A micro helicopter of 33 g all up needs a left landing skid, 50,000 a year. Measured from the floor under the mast, with x forward and y left, it is glued into two blind holes of the chassis, 1.9 mm in diameter, at x −16 and 18.3 mm and 18.15 mm up; they open at y 4.3 mm and end at y 0.4 mm. It should stand about 20 mm out from the middle, pass under the canopy's edge at y 15 mm and 17 mm up, and absorb a landing at 0.5 m/s on this side alone, with the rotor still carrying the weight, in dry or damp rooms, before the belly, 6.7 mm up, touches the floor.

The landing brings ½ × 0.033 × 0.5² = 4 mJ, which the skid has to store by bending. Plain nylon suits that better than a stiffer, glass-filled grade.

Two struts, 1.8 mm thick, curve through a quarter circle of 17 mm radius from the chassis to the runner. With damp nylon at about 1,200 MPa each gives 3 mm per newton, so the landing loads each with 1.2 N and sinks 3.5 mm. Root stress is 1.2 × 17/0.55 = 37 MPa, under a yield of about 45. A harder landing will bend them.

Runner, struts and pegs are one moulding. The pegs have round ends that stop on the floors of their holes, and glue fills the 0.06 mm round them. The runner's toe turns up by 2 mm, enough to slide over the edge of a thin mat but not of a carpet 5 mm thick, and 2.3 mm balls at the strut joints give the plastic room to flow and touch the floor first.

The part in build123d (millimetres):

```python
"""Left skid. The origin is on the runner's axis, 20.5 mm left of the brief's datum and 1.15 mm above it; turned -45 degrees about X, the part stands as it does on the helicopter."""

import math
from build123d import *

UP = (Align.CENTER, Align.CENTER, Align.MIN)
STRUT_X = (-16, 18.3)
STRUT_R = 17
STRUT_D = 1.8
SKID_D, SKID_X, SKID_TIP_R, SKID_TIP_ANGLE, KNUCKLE_D = 1.8, (-21, 30.5), 7, 44, 2.3
PEG_LENGTH = 2.2


def make_right_skid():
    """Lies on the chord of its struts: the runner along X, the struts bowed toward +Z."""
    upright = Plane((0, 0, 0), x_dir=(1, 0, 0), z_dir=(0, -1, 1))
    chord, inward = STRUT_R * math.sqrt(2), Vector(0, 1, -1).normalized()
    with BuildPart() as skid:
        with BuildLine(upright) as runner:
            Line((SKID_X[0], 0), (SKID_X[1], 0))
            JernArc((SKID_X[1], 0), (1, 0), SKID_TIP_R, SKID_TIP_ANGLE)
        with BuildSketch(Plane.YZ.offset(SKID_X[0])):
            Circle(SKID_D / 2)
        sweep(path=runner.line)
        fillet(skid.edges().filter_by(GeomType.CIRCLE).filter_by(lambda e: e.radius < SKID_D).sort_by(Axis.X)[0], 0.5)
        for x in STRUT_X:
            with BuildSketch(Plane((x, 0, 0), z_dir=(0, 1, 1))):
                Circle(STRUT_D / 2 - 0.01)
            revolve(axis=Axis(Vector(x, 0, 0) + inward * STRUT_R, (-1, 0, 0)), revolution_arc=90)
            with Locations(Plane((x, chord, 0), z_dir=inward)):
                Cylinder(STRUT_D / 2 - 0.01, PEG_LENGTH, align=UP)
                with Locations((0, 0, PEG_LENGTH)):
                    Sphere(STRUT_D / 2 - 0.01, 0, 90, align=UP)
            with Locations((x, 0, 0)):
                Sphere(KNUCKLE_D / 2, rotation=(0, 90, 0))
    return skid.part


with BuildPart() as skid:
    add(mirror(make_right_skid(), Plane.XZ, mode=Mode.PRIVATE))

result = skid.part
```
